This is the grip and housing of a VGA plug from which a small adapter hangs, 10,000 a year. From the back of the plug's 30.8 x 12.5 mm flange, with x towards the server, a 15 x 9 mm metal can reaches x = -25, with dents 3 long, 7 wide and 0.8 mm deep at x = -19 above and below, and a 6 mm PVC cable leaves its end, where the can is crimped on the jacket, and may be pulled with 40 N. Two screws at y = ±12.5 must draw the plug home and never drop out: each has a 2.84 mm shank with a 2.1 mm groove, which lies from x = -13 to -5.8 when tight and 4.2 mm further back when undone, then a 4.4 mm stem, and a 6 mm knob that starts at x = -28 when tight.

The screws shape this part. Two ears, 34 x 14 mm overall and 13 mm deep, give their shoulders a face at x = -13. The bores are 3.1 mm, except for a 2.4 mm land in the last 3 mm. That land runs in the groove, gives exactly 4.2 mm of travel and stops the thicker shank.

The land has to stretch over the screw at assembly, so the hood is soft TPE, moulded over can and cable. In return, the shoulders bear on a material that creeps, and the captive step is only 0.22 mm a side.

Behind the ears the body narrows to 19 x 13 mm. It clears the stems by 0.8 mm and leaves 2 mm round the can. TPE fills the dents, so a pull on the hood reaches the connector. A 10 mm grooved tail tapers towards the cable and spreads its bend, and shallow finger grooves help the grip.

The part in FreeCAD (millimetres):

```python
"""VGA hood."""

import math

import FreeCAD as App
import Part
from FreeCAD import Vector

DRAFT = 1
VIDEO_D = 6
GROOVE_PITCH = 2.6
GROOVE_W = 0.8
DE_SPAN = 25
DE_HOLE = 3.1
CAN, CAN_L = (15, 9), 25
EARS, EAR_L, WAIST, HOOD_L, BOOT_L = (34, 14), 13, (19, 13), 27, 10
BORE_D = 2.4
BORE_L = 3
KEY = (3, 7, 0.8)  # dents in the connector's can, which the hood fills

BACK = Vector(-1, 0, 0)


def oblong(size, radius, length):
    """An overmould from x = 0 backward: flat above and below, its flanks drafted from z = 0."""
    w, h = size[0] / 2, size[1] / 2
    lean = h * 0.035  # 2 degrees
    points = [(w, 0), (w - lean, h), (lean - w, h), (-w, 0), (lean - w, -h), (w - lean, -h), (w, 0)]
    section = Part.Face(Part.makePolygon([Vector(0, y, z) for y, z in points]))
    solid = section.extrude(BACK * length)
    corners = [
        e
        for e in solid.Edges
        if abs(e.CenterOfMass.x + length / 2) < 1e-6 and abs(e.CenterOfMass.z) > h / 2
    ]
    return solid.makeFillet(radius, corners)


def round_back(solid, radius):
    """Fillet all round the rearmost face."""
    face = min(solid.Faces, key=lambda f: f.CenterOfMass.x)
    return solid.makeFillet(radius, face.Edges)


def dent(x, height):
    """The keys in the top and the underside of a connector's can."""
    w, l = KEY[0] / 2, KEY[1] / 2
    inset = KEY[2] * math.tan(math.radians(DRAFT))
    key = Part.makeWedge(
        x - w, -height / 2, -l, inset - l, x - w + inset,
        x + w, KEY[2] - height / 2, l, l - inset, x + w - inset,
    )
    underside = key.rotated(Vector(0, 0, 0), Vector(1, 0, 0), 90)
    top = key.rotated(Vector(0, 0, 0), Vector(1, 0, 0), -90)
    return underside.fuse(top)


def vga_can():
    return oblong(CAN, 2, CAN_L).cut(dent(-(EAR_L + CAN_L) / 2, CAN[1]))


def boot(x, d, cable_d):
    """The grooved, tapering tail of a hood, from x backward."""
    root, tip = Vector(x, d / 2, 0), Vector(x - BOOT_L, cable_d / 2 + 1.1, 0)
    along = (tip - root).normalize() * (GROOVE_W / 2)
    inward = Vector(-along.y, along.x, 0)
    edges = []
    start = root
    for k in (1, 2, 3):
        groove = root + (tip - root) * (k / 4)
        edges.append(Part.LineSegment(start, groove - along).toShape())
        edges.append(Part.Arc(groove - along, groove + inward, groove + along).toShape())
        start = groove + along
    rest = Part.makePolygon(
        [start, tip, Vector(tip.x, 0, 0), Vector(x + 2, 0, 0), Vector(x + 2, d / 2, 0), root]
    )
    profile = Part.Face(Part.Wire(edges + rest.Edges))
    return profile.revolve(Vector(0, 0, 0), Vector(1, 0, 0), 360)


def grip(x, height):
    """Three finger grooves across the top of a hood, and three underneath."""
    z = (height + 1.2) / 2
    grooves = [
        Part.makeCylinder(1, 2 * EARS[0], Vector(x + i * GROOVE_PITCH, -EARS[0], side * z), Vector(0, 1, 0))
        for i in (-1, 0, 1)
        for side in (-1, 1)
    ]
    return Part.makeCompound(grooves)


def screw_bores():
    """Wide where thread and shank run, with the narrow land at the back."""
    bores = []
    for y in (-DE_SPAN / 2, DE_SPAN / 2):
        wide = Part.makeCylinder(DE_HOLE / 2, EAR_L - BORE_L, Vector(0, y, 0), BACK)
        narrow = Part.makeCylinder(BORE_D / 2, EAR_L, Vector(0, y, 0), BACK)
        bores.append(wide.fuse(narrow))
    return bores[0].fuse(bores[1])


cable = Part.makeCylinder(VIDEO_D / 2, HOOD_L + BOOT_L, Vector(0, 0, 0), BACK)

ears = round_back(oblong(EARS, 5, EAR_L), 1.2)
waist = round_back(oblong(WAIST, 4, HOOD_L), 2.5)

result = (
    ears.fuse(waist)
    .fuse(boot(-HOOD_L, WAIST[1] - 2.5, VIDEO_D))
    .cut(vga_can())
    .cut(grip(-(EAR_L + CAN_L) / 2, WAIST[1]))
    .cut(cable)
    .cut(screw_bores())
    .removeSplitter()
)
Part.show(result)
```
